A spraying drone's two-bladed propellers fold for transport. Design the blade for rotors that turn anticlockwise seen from above.

- The blade pivots 36 mm from the shaft's axis, on an aluminium eye to be built into its root. The eye is 11 mm long and 16 mm in diameter, with a 12.2 mm bore and, at mid-height, a flange 30 mm across and 4 mm thick with six 4 mm holes.
- Friction washers, 24 mm across, press on both faces of the root, 11 mm apart.
- The hub's stop faces stand 20 mm inboard of the pivot. The blade folds about 90° each way.
- The nearest rotor's axis is 1,009 mm away; keep at least 40 mm between discs.
- Each blade lifts 55 N at 3,150 rpm and 110 N at 4,450 rpm.
- Sun, water and crop chemicals. It is a wear part, so it must be cheap: 1,800 a year, plus spares.

A cheap wear part with a twisted shape and a metal insert points to injection moulding. PA6-GF30 flows round the eye and through its six holes, which lock the two together.

The blade reaches 439 mm from its pivot, so the disc is 950 mm across and clears its neighbour by 59 mm. The blade is widest in plan, 65 mm, at 86 mm from the pivot, where the pitch is 18°. Both fall toward the tip, to 18 mm and 4.5°, because the tip moves fastest.

At 4,450 rpm (466 rad/s), about 0.118 kg centred 0.183 m from the shaft pulls 4.7 kN. The neck, 35 × 5.7 mm, sees 24 MPa, plus the lift's bending, which is to be tested. Arcs of 10 mm radius ease it into the 11 mm root.

The root's round end has a radius of 18 mm and passes the stops with 2 mm to spare. A flat there, 0.3 mm deep, lets the gate be trimmed flush.

The part in build123d (millimetres):

```python
"""Propeller blade CCW."""

import math
from collections import namedtuple
from build123d import *

SMA_D = 6.35
SMA_PITCH = 25.4 / 36
ROOT_W = 36
ROOT_T = 11
PIVOT_SPACER_D = 12
BLADE_NECK_T, ROOT_SEAT_D, ROOT_BLEND = 5.7, 28, 10
GATE_FLAT, GATE_FLAT_DRAFT = 0.3, 0.7
EYE_BORE, EYE_D, EYE_FLANGE_D, EYE_FLANGE_T, EYE_KEYS, EYE_KEY_D = PIVOT_SPACER_D + 0.2, 16, 30, 4, 6, 4
BLADE_ROWS = [  # from the pivot: leading edge, trailing edge, pitch angle, thickness, edge land, camber
    (21, 17.5, -17.5, 0, BLADE_NECK_T, BLADE_NECK_T, 0), (30, 18, -19, 3, 5.8, 5.4, 0), (53, 20, -32, 17, 6.6, 2, 1.8), (86, 23, -42, 18, 6.6, 1.2, 2.6),
    (136, 22, -40, 13.5, 5.8, 1.2, 2.4), (206, 19, -32, 9.5, 5, 1.2, 1.9), (286, 16, -26, 7, 4, 1.2, 1.5),
    (366, 12, -21, 6, 2.8, 1.2, 1.1), (411, 8, -18, 5, 2.2, 1.2, 0.8), (439, 2, -16, 4.5, 1.8, 1.2, 0.5)]
PITCH = {2.5: 0.45, 3: 0.5, 4: 0.7, 5: 0.8, 6: 1, SMA_D: SMA_PITCH}
ON = (Align.CENTER, Align.CENTER, Align.MIN)
BOTH = (1, -1)
Drilled = namedtuple("Drilled", "at along d depth thread reamed", defaults=[0, False])


def drill(holes):
    """Cuts plain and tapped holes in the part being built."""
    cutters = []
    for h in holes:
        mouth = Plane(h.at, z_dir=h.along)
        cutters.append(Solid.make_cylinder((h.d - PITCH[h.d] if h.thread else h.d) / 2, h.depth, mouth))
        if h.thread:
            cutters[-1] += Solid.make_cylinder(h.d / 2, h.thread, mouth)
    add(cutters, mode=Mode.SUBTRACT)


def spot(place, x=0, y=0, z=0):
    return tuple(round(v, 3) for v in (place * Pos(x, y, z)).position)


def tan(angle):
    return math.tan(math.radians(angle))


EYE = Rot(0, 90, 0)
EYE_HOLES = [Drilled(spot(Rot(360 * k / EYE_KEYS, 0, 0), EYE_FLANGE_T / 2, (EYE_D + EYE_FLANGE_D) / 4), (-1, 0, 0), EYE_KEY_D, EYE_FLANGE_T + 2) for k in range(EYE_KEYS)]


def mean_line(row, t, hand):
    """A point of a blade section's middle line; t runs from 0 at the leading edge to 1 at the trailing edge."""
    x, lead, trail, angle, _, _, camber = row
    y = lead + (trail - lead) * t
    return Vector(x, hand * y, (y - (lead + trail) / 4) * tan(angle) + 4 * camber * t * (1 - t))


def blade_section(row, hand):
    thick, land = row[4:6]
    stations = (0, 0.04, 0.12, 0.3, 0.5, 0.75, 1)
    with BuildLine() as section:
        skins = [[mean_line(row, t, hand) + Vector(0, 0, s * (land + (thick - land) * 2.6 * math.sqrt(t) * (1 - t)) / 2) for t in stations] for s in BOTH]
        for skin in skins:
            add(Edge.make_spline(skin, parameters=[math.sqrt(t) for t in stations]))
        for end in (0, -1):
            Line(skins[0][end], skins[1][end])
    return Face(section.wire())


def eye_blank():
    with BuildPart() as eye:
        Cylinder(EYE_D / 2, ROOT_T, rotation=(0, 90, 0))
        Cylinder(EYE_FLANGE_D / 2, EYE_FLANGE_T, rotation=(0, 90, 0))
        fillet(eye.edges(Select.NEW).filter_by(GeomType.CIRCLE), 0.4)
        drill(EYE_HOLES)
    return eye.part


def blade_root():
    """Beyond the washers' seats, both faces run out into the neck in an arc."""
    (length, lead, trail), step = BLADE_ROWS[0][:3], (ROOT_T - BLADE_NECK_T) / 2
    toe = ROOT_SEAT_D / 2 + math.sqrt(step * (2 * ROOT_BLEND - step))
    with BuildPart() as root:
        Box(length, lead - trail, ROOT_T, align=(Align.MIN, Align.CENTER, Align.CENTER))
        with Locations(Rot(0, 0, 180), Rot(0, 180, 0)):
            Cone(ROOT_W / 2, ROOT_W / 2 - 0.15, ROOT_T / 2, align=ON)
        with BuildSketch(Plane.XZ), Locations((toe + ROOT_W / 2, 0)), GridLocations(0, BLADE_NECK_T + 2 * ROOT_BLEND, 1, 2):
            SlotCenterToCenter(ROOT_W, 2 * ROOT_BLEND)
        revolve(mode=Mode.SUBTRACT)
        # The gate is cut off flush with a flat on the round end
        for s in BOTH:
            split(bisect_by=Plane((GATE_FLAT - ROOT_W / 2, 0, 0), z_dir=(1, 0, s * tan(GATE_FLAT_DRAFT))))
    return root.part


def blade_shape(hand):
    """Nylon and eye together, as they leave the mould."""
    with BuildPart() as wing:
        add(blade_root())
        loft([blade_section(row, hand) for row in BLADE_ROWS])
        Hole(EYE_BORE / 2)
    return wing.part


hand = 1

with BuildPart() as wing:
    add(blade_shape(hand))
    add(EYE * eye_blank(), mode=Mode.SUBTRACT)

result = wing.part
```
